Cooling air enters an electronics bay through a filter cassette that the operator changes from the side. The part asked for holds the cassette under the fan. Datum: the fan's axis, and the plate below.

- Fan: 120 x 120, 25 high, four holes on a 105 mm square. Its screws pass through this part into M4 threads in the plate.
- Cassette: 95 wide, 120 long, 10 high, its corners rounded to a radius of 2, with foam lips above and below. It slides in along +y until its leading edge lies 60 past the axis.
- Air inlet in the plate: 87 x 112, centred.
- The cassette must find its way in by feel, stop in place and leave no open path beside it at the back.
- Load: the fan's 180 g and the push on the cassette.
- Indoor air with dust. 300 a year.

Fan and plate have to stand exactly one cassette apart, so the guide is a U cut from 10 mm aluminium plate: its thickness sets the gap, and nothing needs bending.

The pocket is 95.6 wide, 0.3 free on each side. Over the first 3 mm the mouth widens by 2 on each side, which leads the cassette in. The closed end lies 60.3 from the axis and stops it. The plate runs on to 70 there, which leaves a bar 9.7 wide to tie the two legs and close off the back.

The legs are 12.2 wide, enough for the 4.5 mm screw holes at 52.5 with 2.4 mm left towards the pocket. These holes are less than half as wide as the plate is thick, so they are drilled after laser cutting. Tumbling takes off the edges that would tear the foam lips.

CAD program (FreeCAD, mm):

```python
"""Filter guide. The fan stands on it, and the filter slides in from -y."""

import FreeCAD as App
import Part
from FreeCAD import Vector

FAN_S = 120
FAN_PITCH = 105
FILTER_W = 95
FILTER_T = 10
GUIDE_BACK = 10
PLAY = 0.3
CLEAR = {3: 3.4, 4: 4.5, 5: 5.5, 6: 6.6, 8: 9, 10: 11}
SIGNS = (-1, 1)


def four(x, y):
    """The point in all four quadrants."""
    return [(i * x, j * y) for i in SIGNS for j in SIGNS]


def upright(shape):
    """The vertical edges of a plate."""
    return [e for e in shape.Edges if e.BoundBox.ZLength > FILTER_T / 2]


FAN_SCREWS = four(FAN_PITCH / 2, FAN_PITCH / 2)

half, pocket = FAN_S / 2, FILTER_W / 2 + PLAY

guide = Part.makeBox(FAN_S, FAN_S + GUIDE_BACK, FILTER_T, Vector(-half, -half, 0))
guide = guide.makeFillet(3, upright(guide))

# The filter's pocket, with a lead-in at the front and rounded corners at the back
points = [
    (-pocket - 2, -half),
    (pocket + 2, -half),
    (pocket, 3 - half),
    (pocket, half + PLAY),
    (-pocket, half + PLAY),
    (-pocket, 3 - half),
]
profile = Part.makePolygon([Vector(x, y, 0) for x, y in points + points[:1]])
opening = Part.Face(profile).extrude(Vector(0, 0, FILTER_T))
opening = opening.makeFillet(2, [e for e in upright(opening) if e.CenterOfMass.y > half])
guide = guide.cut(opening)

for x, y in FAN_SCREWS:
    guide = guide.cut(Part.makeCylinder(CLEAR[4] / 2, FILTER_T, Vector(x, y, 0)))

result = guide.removeSplitter()
Part.show(result)
```
